Two bayonet receptacles for a servo motor's cables need a sealed mount on top of its rear casting. Distances run rearward from the receptacles' mounting plane and up from the casting's platform, which is 68 mm wide and 36 mm long. The receptacles sit side by side, 36 mm apart and 19 mm up. Each has a 31 mm square plate with screw holes on a 24.6 mm square, a 24.1 mm body reaching 8 mm back, a core reaching 11.2 mm, and an O-ring of 26 × 1.5 mm. Their leads need room to 24 mm back at that height and to 28 mm near the platform, and drop through an opening 39 mm wide at 8.5 to 29.5. The platform has M3 threads at 4.6 on the centre line and at 31.5, 29.3 mm to each side. A 1 mm rubber seal is to be squeezed to 0.8 mm. Height is limited to 35.8 mm. Plugs are coupled by hand; 10,000 a year.

The box needs thick metal in front for threads and thin walls elsewhere, which suits a die casting in A380. A slide cores the two 25.6 mm receptacle bores, and the rest draws from below.

The front wall is 7.5 mm thick, so the eight blind M3 holes, 5.8 mm deep, never break into the room behind. A 29.2 mm counterbore 1.2 mm deep round each bore takes the O-ring and stays inside the screw holes.

Behind the front the box becomes a hood with walls of about 2.5 mm, narrowing and sloping down to the rear, since the leads only have to bend downward there.

The front screw runs down through the thick wall from the top; two more hold a 2.5 mm foot plate at the rear corners. Under each screw a 7 mm foot stands 0.8 mm proud. The screws clamp metal on metal, and the feet set the seal's squeeze. The front screw stands inside the seal, so it needs an O-ring under its head.

The part in build123d (millimetres):

```python
"""Connector box.

X runs rearward from the receptacles' mounting plane, Z up from the box's underside, which lies 0.8 above the platform.
PLATFORM, BOX_FOOT and PORT_HEIGHT are heights above the motor's shaft axis.
"""

from functools import cache
from math import radians, tan
from build123d import *

STOCK, DRAFT, CORE_DRAFT, CAST_R = 0.4, 1.5, 3, 0.8
M3_CLEAR = 3.4
M3_TAP = 2.5
EDGE_BREAK = 0.3  # chamfer on the cut edges that a hand meets
SEAL_GROOVE_H = 1.2
PLATFORM_W, PLATFORM = 68, 45.5
GASKET_GAP = 0.8
BOX_FOOT = PLATFORM + GASKET_GAP
BOX_H, BOX_DEPTH, BOX_R, BOX_DRAFT = 34.2, 11.5, 4, 0.8
FOOT_L, FOOT_T, FOOT_R = 35.6, 2.5, 2
HOOD_L, HOOD_W, HOOD_FRONT, HOOD_REAR, HOOD_R = 31.5, 47, 32, 23.5, 3
BOX_WALL, BOX_FRONT, BOX_BORE = 2.5, 8, 25.6
TOP_SCREW, TOP_SINK_D, TOP_SINK = 4.6, 6, 2.4
PLATE_THREAD = 4.8
PLATE_DRILL = 5.8
FOOT_SCREW = (31.5, 29.3)
STOP_D = 7
FRONT_STOP = 5.9
STOPS = [(FRONT_STOP, 0), *[(FOOT_SCREW[0], side * FOOT_SCREW[1]) for side in (-1, 1)]]
PORT_PITCH, PORT_HEIGHT = 36, 64.5
PLATE_HOLES = 24.6
PORT_SEAT = 29.2


def lean(height, angle):
    """How far a face with that draft moves over that height."""
    return height * tan(radians(angle))


def section(*points):
    """A half section for a revolve about Z: corners (r, z), or (r, z, fillet radius)."""
    with BuildSketch(Plane.XZ) as half:
        Polygon(*[p[:2] for p in points], align=None)
        for r, z, *radius in points:
            if radius:
                fillet(half.vertices().sort_by_distance((r, z, 0))[0], radius[0])
    return half.sketch


def flat_at(part, plane):
    """The largest face of the part that lies in that plane."""
    return part.faces().filter_by(plane).filter_by(lambda f: abs(plane.to_local_coords(f.center()).Z) < 1e-4).sort_by(SortBy.AREA)[-1]


def widest_mouth(face):
    return face.inner_wires().sort_by(SortBy.LENGTH)[-1]


def blind_hole(d, drill, thread, depth):
    """A tapped hole from Z = 0 downward, with the drill's point."""
    with BuildPart() as hole:
        revolve(section((0, 0), (d / 2, 0), (d / 2, -thread), (drill / 2, -thread), (drill / 2, -depth), (0, -depth - lean(drill / 2, 20))), Axis.Z)
    return hole.part


def hood(inset, start):
    """The tapered body behind the connectors, from X = start to the rear; with an inset, the room in it."""
    half, rise = PLATFORM_W / 2 - 0.3, (HOOD_FRONT - HOOD_REAR) / (HOOD_L - BOX_DEPTH)
    plan = [(start, half - inset), (BOX_DEPTH - 0.5 - inset / 4, half - inset), (HOOD_L - inset, HOOD_W / 2 - 0.6 * inset)]
    with BuildPart() as body:
        with BuildSketch(Plane.XY.offset(-STOCK)) as foot:
            Polygon(*[(x, -y) for x, y in plan], *plan[::-1], align=None)
            fillet(foot.vertices().group_by(Axis.X)[-1], HOOD_R + 1.5 - inset / 2)
        extrude(amount=BOX_H - 1.1 * inset + STOCK - 0.5, taper=1.8 if inset else BOX_DRAFT + 0.4)
        split(bisect_by=Plane((BOX_DEPTH, 0, HOOD_FRONT - inset), z_dir=(rise, 0, 1)), keep=Keep.BOTTOM)
        slope = max(body.faces().filter_by(lambda f: f.normal_at().Z > 0.5), key=lambda f: f.area)
        fillet(slope.edges().filter_by(lambda e: e.center().X > BOX_DEPTH + 1), HOOD_R - inset / 2 - 0.5)
    return body.part


def box_room():
    with BuildPart() as room:
        add(hood(BOX_WALL, BOX_FRONT - 0.5))
        extrude(room.faces().sort_by(Axis.Z)[0], amount=GASKET_GAP)
    return room.part


def box_bores():
    with BuildPart() as bores:
        with BuildSketch(Plane.YZ.offset(-STOCK)):
            with Locations(*[(side * PORT_PITCH / 2, PORT_HEIGHT - BOX_FOOT) for side in (-1, 1)]):
                Circle(BOX_BORE / 2)
        extrude(amount=BOX_FRONT + 1.2, taper=CORE_DRAFT)
    return bores.part


@cache
def box_casting():
    half, top = PLATFORM_W / 2, PLATFORM_W / 2 - lean(BOX_H, BOX_DRAFT)
    with BuildPart() as casting:
        with BuildSketch(Plane.YZ.offset(-STOCK)) as face:
            Polygon((-half, -STOCK), (half, -STOCK), (top, BOX_H), (-top, BOX_H), align=None)
            fillet(face.vertices().group_by(Axis.Y)[-1], BOX_R)
        extrude(amount=BOX_DEPTH + STOCK + 1)
        split(bisect_by=Plane((BOX_DEPTH, 0, BOX_H / 2), z_dir=(1, 0, lean(1, DRAFT))), keep=Keep.BOTTOM)
        with BuildSketch(Plane.XY.offset(-STOCK)) as foot:
            with Locations((BOX_DEPTH - 2, 0)):
                Rectangle(FOOT_L - BOX_DEPTH + 2, PLATFORM_W, align=(Align.MIN, Align.CENTER))
            fillet(foot.vertices().group_by(Axis.X)[-1], FOOT_R)
        extrude(amount=FOOT_T + STOCK, taper=CORE_DRAFT)
        add(hood(0, BOX_DEPTH - 2))
        fillet(casting.edges(Select.NEW).filter_by(lambda e: abs(e.center().Z - FOOT_T) < 0.01 and e.center().X > BOX_DEPTH + 2), CAST_R)
        with BuildSketch(Plane.XY.offset(-STOCK).reverse()):
            with Locations(*STOPS):
                Circle(STOP_D / 2 + STOCK)
        extrude(amount=GASKET_GAP, taper=CORE_DRAFT)
        add(box_room(), mode=Mode.SUBTRACT)
        add(box_bores(), mode=Mode.SUBTRACT)
    return casting.part


RECEPTACLE_SCREWS = [(side * PORT_PITCH / 2 + a * PLATE_HOLES / 2, PORT_HEIGHT + b * PLATE_HOLES / 2) for side in (-1, 1) for a in (-1, 1) for b in (-1, 1)]

with BuildPart() as box:
    add(box_casting())
    split(bisect_by=Plane.XY.offset(-GASKET_GAP), keep=Keep.TOP)
    with BuildSketch():
        Rectangle(2 * PLATFORM_W, 2 * PLATFORM_W)
        with Locations(*STOPS):
            Circle(STOP_D / 2, mode=Mode.SUBTRACT)
    extrude(amount=-GASKET_GAP, mode=Mode.SUBTRACT)
    split(bisect_by=Plane.YZ, keep=Keep.TOP)
    with BuildSketch(Plane.YZ):
        with Locations(*[(side * PORT_PITCH / 2, PORT_HEIGHT - BOX_FOOT) for side in (-1, 1)]):
            Circle(PORT_SEAT / 2)
    extrude(amount=SEAL_GROOVE_H, mode=Mode.SUBTRACT)
    with Locations(*[Plane((0, y, z - BOX_FOOT), z_dir=(-1, 0, 0)) for y, z in RECEPTACLE_SCREWS]):
        add(blind_hole(3, M3_TAP, PLATE_THREAD, PLATE_DRILL), mode=Mode.SUBTRACT)
    with Locations((TOP_SCREW, 0, BOX_H)):
        CounterBoreHole(M3_CLEAR / 2, TOP_SINK_D / 2, TOP_SINK)
    with Locations(*[(FOOT_SCREW[0], side * FOOT_SCREW[1], FOOT_T) for side in (-1, 1)]):
        Hole(M3_CLEAR / 2, FOOT_T + GASKET_GAP)
    # edges that a hand meets: rims of the connector face and the underside, mouth of the counterbore
    chamfer([e for plane in (Plane.YZ, Plane.XY) for e in flat_at(box, plane).outer_wire().edges()], EDGE_BREAK)
    chamfer(widest_mouth(flat_at(box, Plane.XY.offset(BOX_H))).edges(), EDGE_BREAK)

result = box.part
```
